- When a surge arrester fails, hot gas bursts down through a 70 mm hole in its base cup. This part catches the gas and sends it upward on one side.
- Heights are from the top of the feet's floor plates, on which the part lies.
- Cup: underside at 26, radius 86, with beads to radius 91 above. The part is joined to it.
- Gas passage: at least 1,600 mm² everywhere.
- Two feet stand 60° either side of the outlet. From 31 up, their wings leave 88 mm between them.
- A sealing screw with a 9.5 mm head sits in the cup's floor, 50 from the axis on the outlet side, and is fitted later, from below.
- Outdoors; rain falls into the outlet and must not stay.
- Everything within 160 of the axis. 2,000 a year.

Gas must turn twice, outward and then up, so the part is a round pan with a scoop on one side. It is drawn from a 2.5 mm DC01 blank, then trimmed and pierced. Drawing asks for generous corners: 13 mm round the floor, 28 at the scoop's end, 16 where scoop meets pan.

The scoop is 82 wide, which leaves 3 mm to each foot's wing. Its throat under the cup is 77 × 23.5 inside, about 1,760 mm² after the round corners. Reaching out to 138, it opens about 3,350 mm² upward beside the cup, so the throat stays the narrowest place. Its wall stands 50 high, 24 above the cup's underside, and so turns the gas up.

One 11 mm hole at 50 from the axis drains the rain and lets the sealing screw through. The round rim, radius 83, lies under the cup's edge for welding.

The part in FreeCAD (millimetres):

```python
"""Vent pan."""

import math

import FreeCAD as App
import Part
from FreeCAD import Vector

PORT_X = 50
PAN_R, PAN_H, PAN_T, PAN_CORNER = 83, 26, 2.5, 13
SCOOP_W, SCOOP_H, SCOOP_FROM, SCOOP_TO, SCOOP_CORNER, SCOOP_BLEND = 82, 50, 83, 138, 28, 16
DRAIN_D = 11  # under the sealing screw, whose 9.5 head passes through


def pan_plan(inset=0):
    """The pan seen from above, its scoop along +x."""
    r = PAN_R - inset
    end = SCOOP_TO - inset
    side = SCOOP_W / 2 - inset
    corner = SCOOP_CORNER - inset
    blend = SCOOP_BLEND + inset

    # centre of the blend between the round pan and the scoop's side
    blend_y = side + blend
    blend_x = math.sqrt((r + blend) ** 2 - blend_y ** 2)
    angle = math.atan2(blend_y, blend_x)
    middle = (angle + math.pi + 1.5 * math.pi) / 2
    diagonal = corner * math.sqrt(0.5)

    upper = [
        Vector(r * math.cos(angle), r * math.sin(angle), 0),
        Vector(blend_x + blend * math.cos(middle), blend_y + blend * math.sin(middle), 0),
        Vector(blend_x, side, 0),
        Vector(end - corner, side, 0),
        Vector(end - corner + diagonal, side - corner + diagonal, 0),
        Vector(end, side - corner, 0),
    ]
    lower = [Vector(p.x, -p.y, 0) for p in upper]

    outline = [
        Part.Arc(upper[0], Vector(-r, 0, 0), lower[0]),
        Part.Arc(lower[0], lower[1], lower[2]),
        Part.LineSegment(lower[2], lower[3]),
        Part.Arc(lower[3], lower[4], lower[5]),
        Part.LineSegment(lower[5], upper[5]),
        Part.Arc(upper[5], upper[4], upper[3]),
        Part.LineSegment(upper[3], upper[2]),
        Part.Arc(upper[2], upper[1], upper[0]),
    ]
    return Part.Face(Part.Wire([c.toShape() for c in outline]))


def pan_form(inset=0, height=SCOOP_H):
    """The solid that the pan's outside (or, set in by its wall, its inside) encloses."""
    plan = pan_plan(inset)
    plan.translate(Vector(0, 0, inset))
    form = plan.extrude(Vector(0, 0, height - inset))
    bottom = [e for e in form.Edges if e.CenterOfMass.z < inset + 0.01]
    return form.makeFillet(PAN_CORNER - inset, bottom)


pan = pan_form().cut(pan_form(PAN_T))
pan = pan.cut(Part.makeBox(3 * PAN_R, 3 * PAN_R, SCOOP_H,
                           Vector(SCOOP_FROM - 3 * PAN_R, -1.5 * PAN_R, PAN_H)))
pan = pan.cut(Part.makeCylinder(DRAIN_D / 2, PAN_H, Vector(PORT_X, 0, -1)))

result = pan
Part.show(result)
```
